Two of these cams close the poles of a 1600 A air circuit breaker by pushing out a pair of rollers, 14 mm across, on the knee of a toggle. From the cam shaft's axis, a hexagon 12 mm across flats, the roller's centre starts at 18.6 mm and 53° above the rearward horizontal, must reach 39 mm at 76° within 113° of shaft turn, which runs from the rear upward, and must stay there for the next 247° while the closing spring is recharged; with the shaft back at its start, the roller must be free to drop to its first place when the trip latch lets go. Each roller spans 5.3 to 12.3 mm from the breaker's middle plane, a spacer bears on the cam at 7.5 mm, and a fault's 145 kA peak presses each roller down with an estimated 1.4 kN; 8,000 cams a year must last 10,000 closings on their first grease.

The track has three parts. A flank lifts the roller. A dwell of 31.95 mm radius then runs for 253°, 6° more than recharging needs, and being concentric it lets the shaft turn without moving the poles. After it the edge falls into a pocket of 9.5 mm radius, where the 7 mm radius roller drops back freely.

Under 1.4 kN on 4.5 mm of contact, the pressure is 0.418 x √(311 N/mm x 210,000 / 5.7) = 1.4 GPa. That calls for a hard surface, so I use 16MnCr5, case-hardened. The plate is blanked with its hexagon, and the track is milled because it sets the poles' motion. Two 6 mm holes, 18 mm from the axis, take the screws that hold the cam for milling.

Grinding flat after hardening leaves 4.8 mm, which reaches from the spacer at 7.5 mm to the roller's end at 12.3 mm. The hexagon has 0.14 mm of play, so the cam slides onto the shaft.

The part in FreeCAD (millimetres):

```python
"""Drive cam. Lifts the toggle's knee; its dwell holds the poles closed all the while the spring is charged again.

The solid's origin is on the cam shaft's axis, x to the rear and y up; on the right-hand cam z = 0 is the face 7.5 from the breaker's middle plane.
The mechanism's points below are measured to the rear from the front cover's face, and up from the feet; only LUG is measured from PIVOT, on the closed carrier.
"""

import FreeCAD as App
import Part
from FreeCAD import Vector
from math import acos, atan2, cos, degrees, radians, sin

JOINT = 140
PIVOT = Vector(JOINT, 100, 0)
CARRIER_SWING = 16
LUG = Vector(-26.5, 77.5, 0)


def polar(r, angle):
    return Vector(r * cos(radians(angle)), r * sin(radians(angle)), 0)


def heading(v):
    return degrees(atan2(v.y, v.x))


def turned(v, angle):
    return App.Rotation(Vector(0, 0, 1), angle).multVec(v)


def knee(a, ra, b, rb, side):
    """Where a link of length ra from a meets one of length rb from b; side 1 is left of the way from a to b."""
    d = (b - a).Length
    return a + polar(ra, heading(b - a) + side * degrees(acos((ra * ra + d * d - rb * rb) / (2 * ra * d))))


def ramp(t, start, end):
    """A cam's law from 0 to 1: even speed, gathered over the share start and lost over the share end."""
    t, top = min(max(t, 0), 1), 1 / (1 - (start + end) / 2)
    return top * t * t / (2 * start) if t < start else 1 - top * (1 - t) ** 2 / (2 * end) if t > 1 - end else top * (t - start / 2)


SHAFT = Vector(72, 160, 0)
CRANK_R = 22
POLE_LINK = 23.3
DRIVE_R = 26
DRIVE_OPEN = 206
LUG_OPEN = PIVOT + turned(LUG, CARRIER_SWING)
CRANK_PIN = knee(SHAFT, CRANK_R, LUG_OPEN, POLE_LINK, 1)
SHAFT_SWING = heading(CRANK_PIN - SHAFT) - heading(knee(SHAFT, CRANK_R, PIVOT + LUG, POLE_LINK, 1) - SHAFT)
DRIVE_PIN = SHAFT + polar(DRIVE_R, DRIVE_OPEN)
CAM_T = 4.8
CAM = Vector(42, 104, 0)
HEX = 12
FIXTURE_HOLES = [polar(18, 210), polar(18, 310)]  # these cams are screwed down by them while their tracks are milled
CLOSING_TURN = 113
CAM_BASE, CAM_DWELL, KNEE_ROLLER, CAM_PLAY = 12.5, 32, 7, 0.05
MAIN_LINK, LATCH_LINK = 30, 32
LATCH_PIN = Vector(32, 150, 0)
KNEE = knee(CAM, CAM_BASE + KNEE_ROLLER, DRIVE_PIN, MAIN_LINK, -1)
KNEE_CLOSED = knee(CAM, CAM_DWELL + KNEE_ROLLER, SHAFT + polar(DRIVE_R, DRIVE_OPEN - SHAFT_SWING), MAIN_LINK, -1)
LATCH_EYE = knee(KNEE, LATCH_LINK, KNEE_CLOSED, LATCH_LINK, 1)
RESET, TAKE_UP = 2.5, 14  # degrees that the idle trip latch stands back from its half-shaft; of the cam shaft, to take them up


def hexagon():
    """A sliding fit on the cam shaft."""
    corners = [polar((HEX / 2 + 0.07) / cos(radians(30)), 60 * k) for k in range(6)]
    prism = Part.Face(Part.makePolygon(corners + corners[:1])).extrude(Vector(0, 0, CAM_T))
    return prism.makeFillet(0.5, [e for e in prism.Edges if e.BoundBox.ZLength > CAM_T / 2])


def cam_flank(centre, turns, roller):
    """Points along the flank that a roller touches; centre(turn) is the roller's place from the cam's axis."""
    track = lambda turn: turned(centre(turn), -turn)
    return [track(t) + turned((track(t + 0.01) - track(t - 0.01)).normalize(), -90) * roller for t in turns]


def latch_lag(turn):
    """How far the trip latch still stands back from its half-shaft."""
    return RESET * (1 - ramp(turn / TAKE_UP, 0.5, 0.5))


def latch_eye(swing):
    return LATCH_PIN + turned(LATCH_EYE - LATCH_PIN, swing)


def knee_at(turn):
    """The poles keep their speed to the end: they are home 3 ms after the arcing tips touch, before a fault's current has risen."""
    share = (turn - 3) / (CLOSING_TURN - 8)
    closed = 0.2 * ramp(share / 0.65, 0.2, 0.2) + 0.8 * ramp(share, 0.1, 0.15)
    pin = SHAFT + polar(DRIVE_R, DRIVE_OPEN - SHAFT_SWING * closed)
    return knee(latch_eye(-latch_lag(turn)), LATCH_LINK, pin, MAIN_LINK, -1) - CAM


rise = cam_flank(knee_at, [CLOSING_TURN * k / 40 for k in range(41)], KNEE_ROLLER + CAM_PLAY)
start, end, cliff = rise[0], rise[-1], polar(CAM_DWELL - CAM_PLAY, heading(KNEE_CLOSED - CAM) - 6)
pocket = start + polar(KNEE_ROLLER + 2.5, heading(start))
wall = knee(pocket, KNEE_ROLLER + 2.5, (pocket + cliff) * 0.5, (cliff - pocket).Length / 2, 1)
pocket_mid = pocket + polar(KNEE_ROLLER + 2.5, heading((start + wall) * 0.5 - pocket))

edges = [Part.Arc(*rise[k:k + 3]).toShape() for k in range(0, len(rise) - 2, 2)]
edges += [
    Part.Arc(end, polar(CAM_DWELL - CAM_PLAY, 200), cliff).toShape(),
    Part.LineSegment(cliff, wall).toShape(),
    Part.Arc(wall, pocket_mid, start).toShape(),
]
cam = Part.Face(Part.Wire(edges)).extrude(Vector(0, 0, CAM_T))
cam = cam.cut(hexagon())
for place in FIXTURE_HOLES:
    cam = cam.cut(Part.makeCylinder(6 / 2, CAM_T, place))

result = cam
Part.show(result)
```
